A safety scanner of 0.5 kg hangs from the horizontal 3 mm steel lid of a hood, at the corner of a driverless truck. The hood is screwed to the truck's skirt at its two ends, but the lid's inner edge, which ends 0.5 mm from the skirt, is free and could shake. A small piece must tie that edge to the skirt. The skirt is upright there and curves outward with 145 mm radius. It has an M5 thread 12 mm above the lid's upper face. The piece has to come off together with hood and lid when the screw is removed. Each truck has two such corners, so 400 are wanted a year.

A flat upright tab is enough: welded to the lid at its foot, and screwed to the skirt.

It is cut from 3 mm S235, the same thickness as the lid, so the two weld evenly. The tab is 20 mm wide. Against a curve of 145 mm radius, its edges then stand off by only 10² / 290 = 0.3 mm, which the screw can take up without a bend or a shaped washer.

The 5.5 mm hole lies 12 mm above the foot, as the thread does above the lid. Another 9 mm stands above it, so at least 6 mm of metal surrounds the hole. The two upper corners are rounded by 4 mm, because hands pass here when the hood is fitted; the lower ones stay square for the full length of weld.

Laser cutting makes outline and hole in one step.

The part in OpenSCAD (millimetres):

```openscad
// Lid tab.
// Steadies the lid that the scanner hangs from. Drawn lying flat: the origin is
// the hole's centre on the skirt's side, 12 above the lid; y points up, and z
// away from the skirt.

$fn = 96;

HOOD_T = 3;
LID_TAB_H = 12;
CLEAR_5 = 5.5;
WIDTH = 20;
TOP = 9;
CORNER_R = 4;
eps = 0.6;

module outline() {
    hull() {
        translate([-WIDTH / 2, -LID_TAB_H])
            square([WIDTH, LID_TAB_H]);
        for (side = [-1, 1])
            translate([side * (WIDTH / 2 - CORNER_R), TOP - CORNER_R])
                circle(r = CORNER_R);
    }
}

module lid_tab() {
    difference() {
        linear_extrude(height = HOOD_T)
            outline();
        translate([0, 0, -eps])
            cylinder(d = CLEAR_5, h = HOOD_T + 2 * eps);
    }
}

lid_tab();
```
